- A moored underwater buoy is levelled in a test tank by adding or removing identical pieces under its tail. This is that piece.
- It hangs on two M8 studs, 70 mm apart along the hull, under a flat tube 100 mm wide. The studs are 115 mm long; a weld collar, 10.5 mm wide and 3 mm high, surrounds each root. A 2 mm washer and a 9.2 mm lock nut close each stack.
- The studs' midpoint is 1.65 m aft of the pivot. The buoy needs about 1.4 kg m, measured in water, for each degree.
- Wanted: steps below 1.5°, and at least 4.5° of correction either way from the normal stack.
- Room from the midpoint: 73 mm forward, 80 mm aft, 60 mm to each side.
- Permanently in sea water; forty a year.

The step sets the mass. A plate of 140 x 100 x 12 mm in mild steel weighs 1.29 kg, or 1.12 kg in water. At 1.65 m that is 1.84 kg m, or 1.3°.

Four plates are the normal stack. Taking all off or adding four more gives 5.2° either way. Eight plates, washer and nut need 96 + 2 + 9.2 = 107 mm of the 115 mm stud.

The room in front sets the length: 70 mm forward of the midpoint leaves 3 mm to the neighbour, and 50 mm to each side matches the tube. The 12 mm holes pass the weld collars, so the first plate lies flat.

Laser cutting makes the outline, its 12 mm corner radii and both holes in one go. Paint keeps the steel from rusting. The plate is the same either way up and either way round, so it can't be fitted wrongly.

CAD program (FreeCAD, mm):

```python
"""Trim plate."""

import math
import FreeCAD as App
import Part
from FreeCAD import Vector


def sin(degrees):
    return math.sin(math.radians(degrees))


def cos(degrees):
    return math.cos(math.radians(degrees))


def circle_of(count, pitch_circle, first=0, centre=(0, 0)):
    angles = [first + 360 * k / count for k in range(count)]
    return [(centre[0] + pitch_circle / 2 * cos(a), centre[1] + pitch_circle / 2 * sin(a)) for a in angles]


ANODE_PITCH = 70
TRIM_PLATE = (140, 100, 12)
TRIM_HOLE = 12

length, width, thickness = TRIM_PLATE
plate = Part.makeBox(length, width, thickness, Vector(-length / 2, -width / 2, 0))
corners = [e for e in plate.Edges if e.BoundBox.ZLength > thickness / 2]
plate = plate.makeFillet(thickness, corners)

holes = [Part.makeCylinder(TRIM_HOLE / 2, thickness + 2, Vector(x, y, -1))
         for x, y in circle_of(2, ANODE_PITCH)]

result = plate.cut(holes)
Part.show(result)
```
